Last gear in the drive of a toy rover: it turns the shaft of a track's drive wheel. It runs at 83 rpm and 58 mN m, and must survive 200 mN m when the motor stalls.

Distances are along the shaft from the gearbox's inner wall. The mating pinion has 12 teeth of module 0.5, 20 degrees, shifted by +0.3; its axis is 14.35 mm away and its teeth run from 8.7 to 12.75 mm. We want 3.75:1. On the pinion's shaft a larger gear, 20.7 mm across, turns between 5.7 and 8.7 mm.

Bush flanges limit the space to 1.5 and 12.7 mm; leave 0.25 mm at each end. The gear goes on a knurled 3.1 mm seat that begins at 2.5 mm and ends at a 4.6 mm collar, from 11.45 to 12.45 mm. Greased, closed in. Two a toy, 100,000 a year.

The ratio asks for 45 teeth. I shift them by -0.3 to balance the pinion's +0.3, which leaves 0.1 mm of extra centre distance as running play. At stall the tooth force is 200 / 11.25 = 17.8 N on a face of 2.95 mm, modest for moulded acetal.

The toothed disc sits at 9.5 to 12.45 mm, wholly within the pinion's length and 0.8 mm clear of the larger gear beside it. That gear also passes close to the shaft, so the hub below the disc is only 6 mm across and clears it by 1 mm.

The hub runs down to 1.75 mm. Its length gives the press fit a land of 6.8 mm at 3.02 mm bore, and the knurl carries the torque. Beyond the land the bore opens slightly toward both ends. The shaft's collar sinks into a recess 5 mm across and 1 mm deep, so it stops the gear without using up any of the width.

The model, in CadQuery:

```python
"""Output gear."""

import math
import cadquery as cq

DRAFT = 1
MODULE = 0.5
PRESSURE_ANGLE = 20
SHIFT = 0.3
BACKLASH = 0.03
OUTPUT_Z = 45
SHEET = 0.8
CHEEK_IN, PLATE_IN = 32, 47
CHEEK_OUT = CHEEK_IN + SHEET
BAY = PLATE_IN - CHEEK_OUT
END_PLAY = 0.25
OUTPUT_AT = 9.5
OUTPUT_BORE = 3.02
OUTPUT_HUB_D = 6
BUSH_FLANGE_T = 1.5
SHAFT_COLLAR_D, SHAFT_COLLAR_L = 4.6, 1
OUTPUT_END = BAY - BUSH_FLANGE_T - END_PLAY
OUTPUT_LAND = (4, 10.8)


def sin(degrees):
    return math.sin(math.radians(degrees))


def cos(degrees):
    return math.cos(math.radians(degrees))


def tan(degrees):
    return math.tan(math.radians(degrees))


def turned(*corners):
    """A profile of corners (radius, z), revolved about z."""
    return cq.Workplane("XZ").polyline(corners).close().revolve(360, (0, 0), (0, 1))


def teeth(plane, count, shift=0, module=MODULE, backlash=BACKLASH, addendum=1):
    """An involute spur gear's outline, with a tooth on +x."""
    pitch = module * count / 2
    base, tip, root = pitch * cos(PRESSURE_ANGLE), pitch + module * (addendum + shift), pitch - module * (1.25 - shift)
    thickness = module * (math.pi / 2 + 2 * shift * tan(PRESSURE_ANGLE)) - backlash

    def involute(r):
        angle = math.acos(min(1, base / r))
        return math.tan(angle) - angle

    def polar(r, angle):
        return r * cos(angle), r * sin(angle)

    def flank(r, tooth, hand):
        return polar(r, 360 * tooth / count + hand * math.degrees(thickness / (2 * pitch) + involute(pitch) - involute(r)))

    start = max(base, root)
    middle = (start + tip) / 2
    shape = plane.moveTo(*flank(start, 0, -1))
    for k in range(count):
        shape = (
            shape.threePointArc(flank(middle, k, -1), flank(tip, k, -1))
            .lineTo(*flank(tip, k, 1))
            .threePointArc(flank(middle, k, 1), flank(start, k, 1))
        )
        if start > root + 0.05:
            shape = shape.threePointArc(polar(root, 360 * (k + 0.5) / count), flank(start, k + 1, -1))
        else:
            shape = shape.lineTo(*flank(start, k + 1, -1))
    return shape.close()


start, seat = BUSH_FLANGE_T + END_PLAY, OUTPUT_END - SHAFT_COLLAR_L

gear = teeth(cq.Workplane("XY", origin=(0, 0, OUTPUT_AT)), OUTPUT_Z, -SHIFT).extrude(OUTPUT_END - OUTPUT_AT)

hub_r = OUTPUT_HUB_D / 2
hub = turned((0, start), (hub_r - (OUTPUT_AT - start) * tan(DRAFT), start), (hub_r, OUTPUT_AT), (0, OUTPUT_AT))


def mouth(length):
    return OUTPUT_BORE / 2 + 0.08 + length * tan(0.6)


# A bore that fits along its land and opens out toward both ends, then the seat of the shaft's collar
bore_r, collar_r = OUTPUT_BORE / 2, (SHAFT_COLLAR_D + 0.4) / 2
bore = turned(
    (0, start),
    (mouth(OUTPUT_LAND[0] - start), start),
    (bore_r + 0.05, OUTPUT_LAND[0] - 0.2),
    (bore_r, OUTPUT_LAND[0]),
    (bore_r, OUTPUT_LAND[1]),
    (bore_r + 0.05, OUTPUT_LAND[1] + 0.2),
    (mouth(seat - OUTPUT_LAND[1]), seat),
    (collar_r - SHAFT_COLLAR_L * tan(3), seat),
    (collar_r, OUTPUT_END),
    (0, OUTPUT_END),
)

result = gear.union(hub).cut(bore)
```
